A drone's motor pod grips the end of a 30 mm carbon tube between two halves. The lower half belongs to the pod; please design the upper one.

Distances run from the rotor's axis back along the tube, heights from the tube's axis. The tube ends at 46 mm. The lower half runs from 44 to 88 mm, is 50 mm wide, and its top face lies 0.5 mm below the tube's axis. It has M3 threads at 56 and 80 mm, 21 mm to each side. The pod's body rises in front of 44 mm. Blades sweep overhead, so stay below 40 mm.

Lift of 86 N at the rotor tries to lever the pod off the tube: about 86 x 46 / 42 = 94 N upward on your half, at its rear end. The motor adds up to 2.5 N m. Yearly need: 240.

The cap must squeeze the tube before the two halves touch. Its underside therefore stops 0.5 mm above the tube's axis, which leaves a 1 mm gap to the lower half.

It is a half collar bored to 30.05 mm with a wall of about 2.5 mm. An ear on each side, 4.5 mm thick, reaches out to the full 50 mm width. The 94 N is small for four M3 screws; the ears are there to carry the clamping force. A 6.5 mm radius blends them into the collar, and 6.2 mm spot-faces cut into that blend give the screw heads a flat seat.

The length is 43.5 mm, so the front end stays 0.5 mm clear of the pod's body. A 12 x 22 mm window opens the top between the screws.

I mill it from 6061: the profile is cut standing on end, then the piece is turned over, faced, drilled and anodised.

CAD program (build123d, mm):

```python
"""Pod cap."""

from build123d import *

CLEAR = {3: 3.4, 4: 4.5, 5: 5.5}
LEAD_IN = 0.5
CLAMP_BORE = 30.05
POD_NECK = -44
POD_NECK_W = 50
SADDLE_D = 35
SADDLE_L = 44
SADDLE_GAP = 1
CAP_EAR = 5
SADDLE_BLEND = 6.5
CAP_WINDOW = (12, 22)
PINCH_X, PINCH_Y, SPOT_D = (-80, -56), 21, 6.2
UP = (Align.CENTER, Align.CENTER, Align.MIN)
CUT = Mode.SUBTRACT
PINCH_SCREWS = [(x, y) for x in PINCH_X for y in (-PINCH_Y, PINCH_Y)]


def saddle_section(ear, side):
    """Half of the collar that grips the tube: side 1 above it, -1 below."""
    with BuildSketch(Plane.YZ.offset(POD_NECK)) as section:
        Circle(SADDLE_D / 2)
        Rectangle(POD_NECK_W, 2 * ear)
        fillet([v for v in section.vertices() if abs(abs(v.Y) - ear) < 0.01 and abs(v.X) < SADDLE_D / 2], SADDLE_BLEND)
        fillet([v for v in section.vertices() if abs(v.X) > POD_NECK_W / 2 - 0.01], 1.5)
        Circle(CLAMP_BORE / 2, mode=CUT)
        with Locations((0, side * (SADDLE_GAP + SADDLE_D) / 2)):
            Rectangle(2 * POD_NECK_W, SADDLE_D, mode=Mode.INTERSECT)
    return section.sketch


def cap_window():
    with BuildSketch() as window:
        with Locations((sum(PINCH_X) / 2, 0)):
            RectangleRounded(*CAP_WINDOW, 3)
    return window.sketch


section, window = saddle_section(CAP_EAR, 1), cap_window()
with BuildPart() as cap:
    extrude(Pos(-LEAD_IN, 0, 0) * section, SADDLE_L - LEAD_IN, dir=(-1, 0, 0))
    extrude(window, SADDLE_D, dir=(0, 0, 1), mode=CUT)
    with Locations(*[(x, y, CAP_EAR) for x, y in PINCH_SCREWS]):
        Cylinder(SPOT_D / 2, SADDLE_D, align=UP, mode=CUT)
        Hole(CLEAR[3] / 2)

result = cap.part
```
